Design the left lens for non-prescription screen glasses that are worn for hours.

- It is held by a closed metal rim of 0.91 mm sheet, which lies on a sphere of radius 88 mm. The rim is sprung open, laid round the lens and drawn shut by a screw.
- Datum: the lens centre on that sphere. Seen from straight ahead, the rim's opening reaches 28 mm towards the nose, 27.5 mm towards the temple, 20.8 mm up and 21.3 mm down. The sphere's normal at the datum points 14.7° towards the temple and 5.9° down.
- The rim is 1.1 mm wide at its narrowest, and must reach past the lens edge so that the glasses can stand on it.
- Power within 0.12 dioptre of zero.
- Ultraviolet blocked to 400 nm, part of the blue absorbed, at least 75% of visible light passed.
- Mass: 7 g at most. It is wiped daily.
- 20,000 a year.

Flat sheet can't hold a lens front to back by itself, so the lens carries the groove. It is 1 mm wide for the 0.91 mm rim and 0.45 mm deep, which leaves 0.6 mm of the narrowest rim outside the edge. The groove's floor is 0.02 mm larger all round than the opening, so the closed rim squeezes lightly.

I mould it in dyed polycarbonate and hard coat it against wiping. At 2.4 mm thick it weighs about 6 g; glass would weigh twice that. The groove leaves lips of 0.6 to 0.7 mm at its floor. Its front wall flares by 0.2 mm, which leads the rim in and frees the mould's slides.

The front face has a radius of 89.2 mm. A concentric back at 86.8 mm would give −0.115 dioptre, almost the whole tolerance. At 88.3 mm the back cancels the front's power. The dye's transmission has to be measured on samples.

CAD program (CadQuery, mm):

```python
"""Left lens."""

from math import sqrt
import cadquery as cq

BASE_R = 88  # rims and lenses have curve base 6
BRIDGE_TURN, CREASE_TURN = 16, -21.5
BRIDGE_R, CREASE_R = 9.5, 4.5
FRONT_COURSE = [(BRIDGE_R, BRIDGE_TURN), (CREASE_R, CREASE_TURN)]
CROWN_Z = -6  # height of the rims' centres of curvature
EYE = [(38, 5.8), (28, 5.1), (20, 3.6), (13, 1.4), (9, -0.7), (7, -4), (7.6, -8.5), (10, -15), (13.2, -22), (16.8, -27.4), (21.7, -32.3),
       (28.7, -35.4), (37.6, -36.3), (46.6, -35.2), (53.6, -32), (58.6, -26.1), (61.3, -19), (62.5, -10), (62.1, -3), (60.3, 1), (55.6, 3.8), (48, 5.2)]
LENS_AT = (35, -15)
LENS_T = 2.4  # leaves a sound lip on each side of the groove
LENS_INDEX = 1.59
BACK_R = BASE_R - LENS_T / 2 + LENS_T / LENS_INDEX  # the back face cancels the power of the front face
GROOVE_W, GROOVE_DEPTH = 1, 0.45  # the rim lies in this groove
GROOVE_FLARE = 0.2  # its front wall opens by this much, to lead the rim in and to free the mould's slides
LENS_GRIP = 0.02  # the groove's floor is this much larger all round than the shut rim


def walk(place, course):
    """The place at the end of a course of arcs that starts along the x of a place."""
    for radius, angle in course:
        centre = cq.Location((0, radius if angle > 0 else -radius, 0))
        place = place * centre * cq.Location((0, 0, 0), (0, 0, 1), angle) * centre.inverse
    return place


def on_rim(x, z, behind=0):
    """The point on the left rim's sphere, or so far behind it, at x and z."""
    radius = BASE_R - behind
    return cq.Vector(x, CENTRE.y - sqrt(radius**2 - (x - CENTRE.x) ** 2 - (z - CENTRE.z) ** 2), z)


CENTRE = cq.Vector((walk(cq.Location((0, 0, 0)), FRONT_COURSE) * cq.Location((0, BASE_R, CROWN_Z))).toTuple()[0])
LENS_POINT = on_rim(*LENS_AT)
LENS = cq.Plane(LENS_POINT, cq.Vector(0, 0, 1), LENS_POINT - CENTRE).location  # its z faces forward, its x up
ROUND = [k / 72 for k in range(72)]


def ring(points):
    """A smooth closed curve through points that run anticlockwise."""
    return cq.Edge.makeSpline([cq.Vector(*p) for p in points], periodic=True)


def grown(curve, grow):
    """Points round a curve, grown outward."""
    return [curve.positionAt(t) + curve.tangentAt(t).cross(cq.Vector(0, 0, grow)) for t in ROUND]


def lens_prism():
    """The rim's opening, grown by the depth of the groove."""
    prism = (
        cq.Workplane("XZ")
        .spline(grown(ring(EYE), LENS_GRIP + GROOVE_DEPTH), periodic=True, makeWire=True)
        .extrude(BASE_R / 2, both=True)
    )
    return prism.val().moved(LENS.inverse)


def groove():
    """The room for the rim, drawn on past the lens's edge; its corners are (outward, behind)."""
    back, front, past = GROOVE_W / 2, -GROOVE_W / 2, 1.2
    corners = [(0, back), (0, front), (past * GROOVE_DEPTH, front - past * GROOVE_FLARE), (past * GROOVE_DEPTH, back)]
    eye = ring(EYE)
    rails = [
        ring([on_rim(p.x, p.y, behind).toTuple() for p in grown(eye, LENS_GRIP + outward)])
        for outward, behind in corners
    ]
    walls = [cq.Face.makeRuledSurface(*pair) for pair in zip(rails, rails[1:] + rails[:1])]
    return cq.Solid.makeSolid(cq.Shell.makeShell(walls)).moved(LENS.inverse)


def make_left_lens():
    back = cq.Workplane("YZ", origin=(0, 0, -BACK_R - LENS_T / 2)).sphere(BACK_R)
    return (
        cq.Workplane("YZ", origin=(0, 0, -BASE_R))
        .sphere(BASE_R + LENS_T / 2)
        .cut(back)
        .intersect(cq.Workplane(obj=lens_prism()))
        .cut(cq.Workplane(obj=groove()))
    )


result = make_left_lens()
```
